A drone's left aileron is built in two halves with a 2 mm driving horn glued between them, and this is the inboard half, 60 a year. Taking y from the aircraft's centre plane, x forward from the wing's trailing edge and z up from the chord line, it lies between a rib face at y = 450 and the horn's near face at y = 656, and turns ±20° on a 3 mm rod at x = 64, z = 3.3; a rib from y = 642 to 645 reaches round that rod with a lug of 5 mm radius, a pushrod's clevis, 4.4 mm wide, straddles the horn 6 mm above the rod, and a 3 mm dowel, 30 mm long, crosses the horn at x = 36, z = 2. It continues the wing's NACA 2412 section (chord 390 mm at y = 0, 195 mm at 900), locates the whole aileron sideways, takes 7 N of air load and up to 0.7 N m from the servo, and must stay free from 20 to 70 °C.

Light weight and a tapering hollow shape point to printing, in ASA for sun and heat. It stands on its closed inboard end, and the horn closes the open end. Walls and two upright webs are 0.9 mm, two beads wide, and the last 8 mm at the trailing edge is solid.

The nose is round about the hinge, so the gap to the wing hardly changes as it turns. Rod and dowel run in 3.3 mm holes through bosses with pointed ends, which print without support. The dowel enters 14 mm. At 28 mm from the rod it sees 0.7 / 0.028 = 25 N at full servo torque, under 1 MPa on the plastic.

A pocket from y = 641.3 to the horn clears the rib's lug and the clevis. That leaves 0.7 mm at the pocket and 0.7 mm at the inboard end. The 190 mm between them grows about 190 × 85e-6 × 50 = 0.8 mm, so it stays free when hot.

CAD program (FreeCAD, mm):

```python
"""Left inner aileron."""

import math
import FreeCAD as App
import Part
from FreeCAD import Vector

PLY = 3
WING_SKIN = 0.6
GLUE = 0.1
PRINT_PLAY = 0.3
TRAILING_GAP = 0.15  # half the glue line in a trailing edge
END_GAP = 0.7  # at the ends of a control surface
UPPER, LOWER = 1, -1

# The wing: x runs forward from the trailing edge, y outboard and z across the thickness.
WING_ROWS = (0, 390, 0.12, 0.02), (900, 195, 0.12, 0.02)  # span, chord, thickness and camber of four-digit NACA sections
WING_HINGE = 64, 3.3  # x, z
WING_NOTCH = 450, 863  # span of the control surface's cut-out
SERVO_RIB_Y = 642  # inboard face
HINGE_D = 3
FLAP_WALL, FLAP_TAIL, BOSS_WALL = 0.9, 8, 0.9  # control surfaces are hollow, and solid at the trailing edge
AILERON_DOWEL, AILERON_DOWEL_L = (36, 2, 3), 30
AILERON_POCKET = 7  # behind the hinge, for the middle lug and the clevis

SERVO_LEVEL = 12  # middle of the arm
ARM_T = 2
HORN_Y = SERVO_RIB_Y + PLY + SERVO_LEVEL
FAR, OVERRUN = 3000, 30  # larger than the aircraft; past a thin piece


def foil(row, side, count):
    """Points of one side of a row, from the leading to the trailing edge."""
    _, chord, thickness, camber = row

    def point(u):
        half = 5 * thickness * (0.2969 * math.sqrt(u) - 0.126 * u - 0.3516 * u**2 + 0.2843 * u**3 - 0.1036 * u**4)
        mean = camber / 0.16 * (0.8 * u - u * u) if u < 0.4 else camber / 0.36 * (0.2 + 0.8 * u - u * u)
        return chord * (1 - u), chord * (mean + side * half) + side * (WING_SKIN + TRAILING_GAP) * u

    return [point((k / count) ** 2) for k in range(count + 1)]


def aerofoil(span, side, count=160):
    """One side of the section at any span, blended from the rows."""
    root, tip = WING_ROWS
    w = (span - root[0]) / (tip[0] - root[0])
    return [
        ((1 - w) * x0 + w * x1, (1 - w) * z0 + w * z1)
        for (x0, z0), (x1, z1) in zip(foil(root, side, count), foil(tip, side, count))
    ]


def height(span, x, side):
    """z of the surface over a point of the plan."""
    points = aerofoil(span, side)
    for (x0, z0), (x1, z1) in zip(points, points[1:]):
        if x1 <= x <= x0:
            return z0 + (z1 - z0) * (x - x0) / (x1 - x0)
    return 0


def flap_section(span, depth=0):
    """The section behind the hinge with a round nose; with depth, the room inside it."""
    hinge = WING_HINGE[0]
    tail = FLAP_TAIL if depth else 0
    upper, lower = (
        [Vector(x, span, height(span, x, side) - side * depth) for x in (tail, (tail + hinge) / 2, hinge)]
        for side in (UPPER, LOWER)
    )
    nose = Vector(hinge + (upper[-1].z - lower[-1].z) / 2, span, (upper[-1].z + lower[-1].z) / 2)
    return Part.Wire([
        Part.Arc(*upper).toShape(),
        Part.Arc(upper[-1], nose, lower[-1]).toShape(),
        Part.Arc(*lower[::-1]).toShape(),
        Part.makeLine(lower[0], upper[0]),
    ])


def pointed_boss(x, z, bore, start, end):
    """A boss along the span with pointed ends."""
    r = bore / 2 + BOSS_WALL
    profile = Part.makePolygon([
        Vector(x, start - r, z),
        Vector(x, start, z + r),
        Vector(x, end, z + r),
        Vector(x, end + r, z),
        Vector(x, start - r, z),
    ])
    return Part.Face(profile).revolve(Vector(x, 0, z), Vector(0, 1, 0), 360)


def hollow_flap(closed_end, open_end, web_xs, bosses):
    """A thin shell with upright webs, printed standing on its closed end. Bosses, with pointed ends: x, z, bore and both spans."""
    room = Part.makeLoft([flap_section(span, FLAP_WALL) for span in (closed_end + FLAP_WALL, open_end + 1)], True, False)
    for x in web_xs:
        room = room.cut(Part.makeBox(FLAP_WALL, FAR, FAR, Vector(x - FLAP_WALL / 2, -FAR / 2, -FAR / 2)))
    for boss in bosses:
        room = room.cut(pointed_boss(*boss))
    flap = Part.makeLoft([flap_section(span) for span in (closed_end, open_end)], True, False)
    return flap.cut(room)


AILERON_TUBES = (*WING_HINGE, HINGE_D), AILERON_DOWEL


def aileron_half(outer_end, horn_end, pocket_end):
    """Open toward the horn, which closes it; the hinge rod runs right through."""
    bosses = [
        (*AILERON_TUBES[0], outer_end, horn_end + 2),
        (*AILERON_DOWEL, horn_end - (AILERON_DOWEL_L / 2 + BOSS_WALL), horn_end + 2),
    ]
    aileron = hollow_flap(outer_end, horn_end, [x for x, _, _ in AILERON_TUBES], bosses)
    for (x, z, d), depth in zip(AILERON_TUBES, (FAR, AILERON_DOWEL_L / 2)):
        aileron = aileron.cut(
            Part.makeCylinder((d + PRINT_PLAY) / 2, 2 * depth, Vector(x, horn_end - depth, z), Vector(0, 1, 0))
        )
    pocket = Part.makeBox(
        OVERRUN, 2 * (horn_end - pocket_end), OVERRUN,
        Vector(WING_HINGE[0] - AILERON_POCKET, pocket_end, WING_HINGE[1] - OVERRUN / 2),
    )
    return aileron.cut(pocket)


result = aileron_half(WING_NOTCH[0] + END_GAP, HORN_Y - ARM_T / 2 - GLUE, SERVO_RIB_Y - END_GAP)
Part.show(result)
```
